Growers change and clean spray tips in the field, so this cap must hold a tip on its nozzle and come off by hand with a quarter turn; 180,000 a year are needed. The nozzle's spigot is 18 mm across, and from its mouth two opposite ears, 22 mm over both and 8 mm wide, reach 3 mm back, with 3-degree ramps rising to a ridge in the middle. The tip has a 15 x 2 mm flange and a 9.5 mm nose with two flats 8 mm apart that sticks out 10 mm, a 15 x 2 mm seal lies 1 mm deep in the mouth and wants 0.3 mm of squeeze, the fan must always point the same way, and the liquid is crop chemical at up to 4.5 bar.

At 4.5 bar the liquid pushes on the 15 mm seal with 0.45 × 177 = 80 N. Two lugs behind the spigot's ears carry that, and glass-filled polypropylene is stiff enough for them and resists the chemicals.

Tip and seal stand 2.7 mm proud of the mouth when squeezed, and the lugs are placed from that. Each has a shallow notch. The ramps draw the cap up, and then the seal springs the ears' ridges into the notches, so vibration doesn't turn it back.

The nose passes a hole with flats 8.3 mm apart, which ties the fan's direction to the cap, and the notches tie the cap to the nozzle. A short collar round the hole guides the nose for another 5 mm. Windows in the floor below the lugs let the mould form them without slides. Eight ribs give a wet glove its grip.

The model, in build123d:

```python
"""Nozzle cap."""

import math
from build123d import *

DRAFT = 1
CORE_DRAFT = 3
NOZZLE_D = 18
BAYONET_D, BAYONET_W, BAYONET_EAR, BAYONET_LUG, BAYONET_RAMP = 22, 8, 3, 2.4, 3  # quarter turn
TIP_D, TIP_T, TIP_NOSE, TIP_FLATS, SEAL_T, SEAL_RECESS = 15, 2, 9.5, 8, 2, 1  # flat-fan tip with the usual 15 mm flange
NOZZLE_CAP_WALL, NOZZLE_CAP_RIBS = 2, 8
SEAL_SQUEEZE = 0.3
CUT, KEEP = Mode.SUBTRACT, Mode.INTERSECT


def tan(angle):
    return math.tan(math.radians(angle))


def polar(radius, angle):
    return radius * math.cos(math.radians(angle)), radius * math.sin(math.radians(angle))


def both(half):
    """The points of the right half, then their mirror images on the way back."""
    return [*half, *[(-p[0], *p[1:]) for p in reversed(half) if p[0]]]


def outline(points, radius=0):
    with BuildSketch() as sketch:
        Polygon(*points, align=None)
        if radius:
            fillet(sketch.vertices(), radius)
    return sketch.sketch


def sector(inner, outer, angle, middle):
    with BuildSketch() as sketch:
        Circle(outer)
        Circle(inner, mode=CUT)
        Polygon((0, 0), *[polar(2 * outer, 180 + k * angle / 2) for k in (-1, 0, 1)], align=None, mode=KEEP)
    return Rot(0, 0, middle - 180) * sketch.sketch


def pad(sketch, z0, z1, draft=0, on=Plane.XY, mode=Mode.ADD):
    """Extrudes a sketch from z0 to z1, narrowing by the draft as it goes."""
    with BuildPart() as feature:
        extrude(sketch, amount=z1 - z0, dir=(0, 0, 1))
    parting = Plane((0, 0, 0), z_dir=(0, 0, z1 - z0))
    solids = [s.draft(s.faces().filter_by(Plane.XY, reverse=True), parting, draft) if draft else s for s in feature.solids()]
    return add([on.offset(z0) * s for s in solids], mode=mode)


def turned(profile, on=Plane.XY, mode=Mode.ADD):
    """Revolves a profile of (radius, height) about the plane's z."""
    return revolve(on * (Plane.XZ * outline(profile)), Axis(on.origin, on.z_dir), mode=mode)


def pegs(points, d, z0, z1, draft=0, on=Plane.XY, mode=Mode.ADD):
    """A pattern of round bosses, d across at z0 and narrowing by the draft toward z1."""
    h, way = abs(z1 - z0), on.z_dir * math.copysign(1, z1 - z0)
    feet = [Plane(on.from_local_coords((x, y, z0)), z_dir=way) for x, y in points]
    return add([Solid.make_cone(d / 2, d / 2 - h * tan(draft), h, f) if draft else Solid.make_cylinder(d / 2, h, f) for f in feet], mode=mode)


def grip_ribs(count, radius, z0, z1):
    """Ribs round a cap or sleeve, their crests on the radius at z0."""
    rib = outline([(radius - 3, -1.6), (radius - 1.2, -1.6), (radius, -0.7), (radius, 0.7), (radius - 1.2, 1.6), (radius - 3, 1.6)])
    with BuildSketch() as pattern:
        with PolarLocations(0, count, 180 / count):
            add(rib)
    return pad(pattern.sketch, z0, z1, DRAFT)


O = [(0, 0)]


def screw_cap(thread, depth, wall, ribs, skirt):
    """A ribbed cap that opens upward, its floor's inside on z = 0."""
    with BuildPart() as cap:
        pegs(O, thread + 2 * skirt + 0.4, depth, -wall, DRAFT)
        fillet(cap.edges().group_by(Axis.Z)[0], wall * 0.6)
        grip_ribs(ribs, thread / 2 + skirt + 1.5, depth, -0.5)
        turned([(0, 0), (thread / 2, 0), (thread / 2 + depth * tan(DRAFT), depth - 0.6), (thread / 2 + 0.7, depth), (0, depth)], mode=CUT)
    return cap.part


def flatted(d, flats, play=0.0):
    """A circle with two flats, which keep the tip from turning in the cap."""
    with BuildSketch() as sketch:
        Circle((d + play) / 2)
        Rectangle(2 * d, flats + play, mode=KEEP)
    return sketch.sketch


TIP_STACK, BAYONET_SKIRT = TIP_T + SEAL_T - SEAL_SQUEEZE - SEAL_RECESS, BAYONET_EAR + BAYONET_LUG + 1


def bayonet_windows(stack):
    return [(sector(NOZZLE_D / 2 + 0.15, BAYONET_D / 2 + 0.45, 54, middle), stack + BAYONET_EAR + 0.2) for middle in (0, 180)]


def bayonet_cap(stack):
    """A cap that holds a stack of that height on a spigot. Each of its two lugs has a shallow notch, into which the seal springs the ear's ridge."""
    ridge, fall = stack + BAYONET_EAR, BAYONET_W * tan(BAYONET_RAMP)
    with BuildPart() as catches:
        for middle in (0, 180):
            pad(sector(NOZZLE_D / 2 + 0.2, BAYONET_D / 2 + 1, 50, middle), ridge - fall, ridge + BAYONET_LUG, DRAFT)
        pad(outline(both([(BAYONET_W, 0), (BAYONET_W, ridge - fall), (0, ridge)])), -BAYONET_D, BAYONET_D, on=Plane.YZ, mode=CUT)
    with BuildPart() as cap:
        add(screw_cap(BAYONET_D + 0.3, stack + BAYONET_SKIRT, NOZZLE_CAP_WALL, NOZZLE_CAP_RIBS, NOZZLE_CAP_WALL))
        for plan, z in bayonet_windows(stack):
            pad(plan, z, -NOZZLE_CAP_WALL, -CORE_DRAFT, mode=CUT)
        add(catches.part)
    return cap.part


with BuildPart() as cap:
    add(bayonet_cap(TIP_STACK))
    pegs(O, TIP_D, -NOZZLE_CAP_WALL, -NOZZLE_CAP_WALL - 5, 5)
    pad(flatted(TIP_NOSE, TIP_FLATS, 0.3), 0, -NOZZLE_CAP_WALL - 5, -CORE_DRAFT, mode=CUT)

result = cap.part
```
